Design the fixed part of a small outrunner motor that drives a 5-inch propeller directly. Heights are above the mounting plate, on the motor's axis.

- The plate is 1.5 mm thick here, with slots for four M2 x 4 screws from below on a 12 mm circle.
- Two ball bearings, 2 x 5 x 2.5 mm, carry the shaft. The lower one starts at 0 and the upper one ends at 10.4 mm. Their inner rings are 3.1 mm across.
- The wound stator has a 6.65 mm bore and sits from 4.2 to 10.2 mm. Its coils hang down to 3.3 mm.
- The turning ring's lower edge is at 3.6 mm.
- Three leads, 4 mm wide together, come in under that ring and end 5.5 mm from the axis, midway between two screws.
- The propeller puts on 6 N of lift and 0.15 N m of tilting moment.
- Crashes and outdoor use; low mass.
- 8,000 a year.

The bearings must share one axis, so this is a turned piece, in 7075-T6 for strong M2 threads at low mass. The tube is 6.6 mm outside, which leaves 0.05 mm for bonding the stator. A 7.4 mm step stops the stator at 4.2 mm.

Each bearing seat is bored 0.012 mm under size, since more would pinch the balls. Between the seats the bore narrows to 4.2 mm. That makes a shoulder for each outer ring and stays clear of the inner ones.

Wall thickness is 0.8 mm at the upper seat and 1.2 mm at the lower one. Even the whole tilting moment over the upper seat's 19 mm³ of section modulus gives only 8 MPa.

The foot is milled to four arms, 4.2 mm wide and 2.5 mm thick, so the screws' last 2.5 mm fill the thread. The leads pass through the gap between two arms. Roots of 3.2 mm radius strengthen the cross and still clear the wires.

The part in build123d (millimetres):

```python
"""Motor base."""

import math
from build123d import *

M2 = 2
MOTOR_CIRCLES = (9, 12)
BASE_D, BASE_T, BASE_ARM_W, BASE_ROOT_R = 16.4, 2.5, 4.2, 3.2
TUBE_D, TUBE_TOP, TUBE_BORE, TUBE_SHOULDER_D = 6.6, 10.4, 4.2, 7.4
BEARING_D = 5
BEARING_W = 2.5
BEARING_PRESS = 0.012
LEAD_IN = 0.2
STATOR_Z = 4.2


def polar(radius, angle):
    return radius * math.cos(math.radians(angle)), radius * math.sin(math.radians(angle))


def half_section(points):
    """The half section (radius, height) of a round piece, to be revolved about z."""
    with BuildSketch(Plane.XZ) as section:
        Polygon(*points, align=None)
    return section.sketch


BASE_HOLES = [polar(MOTOR_CIRCLES[1] / 2, a) for a in range(45, 360, 90)]
SEAT_R = (BEARING_D - BEARING_PRESS) / 2
BASE_SEAT = [(SEAT_R + LEAD_IN, 0), (SEAT_R, LEAD_IN), (SEAT_R, BEARING_W), (TUBE_BORE / 2, BEARING_W)]  # one at each end of the tube
BASE_TUBE = [(TUBE_D / 2 - LEAD_IN, TUBE_TOP), (TUBE_D / 2, TUBE_TOP - LEAD_IN), (TUBE_D / 2, STATOR_Z), (TUBE_SHOULDER_D / 2, STATOR_Z),
             (TUBE_SHOULDER_D / 2, BASE_T)]


def base_outline():
    """Four arms; the leads pass between two of them."""
    with BuildSketch() as cross:
        for angle in (45, -45):
            Rectangle(2 * BASE_D, BASE_ARM_W, rotation=angle)
        fillet(cross.vertices().sort_by_distance((0, 0, 0))[:4], BASE_ROOT_R)
        Circle(BASE_D / 2, mode=Mode.INTERSECT)
    return cross.sketch


with BuildPart() as base:
    extrude(base_outline(), BASE_T)
    revolve(half_section([(0, TUBE_TOP), *BASE_TUBE, (TUBE_SHOULDER_D / 2, 0), (0, 0)]), Axis.Z)
    revolve(half_section([(0, 0), *BASE_SEAT, *((r, TUBE_TOP - z) for r, z in BASE_SEAT[::-1]), (0, TUBE_TOP)]), Axis.Z, mode=Mode.SUBTRACT)
    with Locations(*BASE_HOLES):
        Hole(M2 / 2)

result = base.part
```
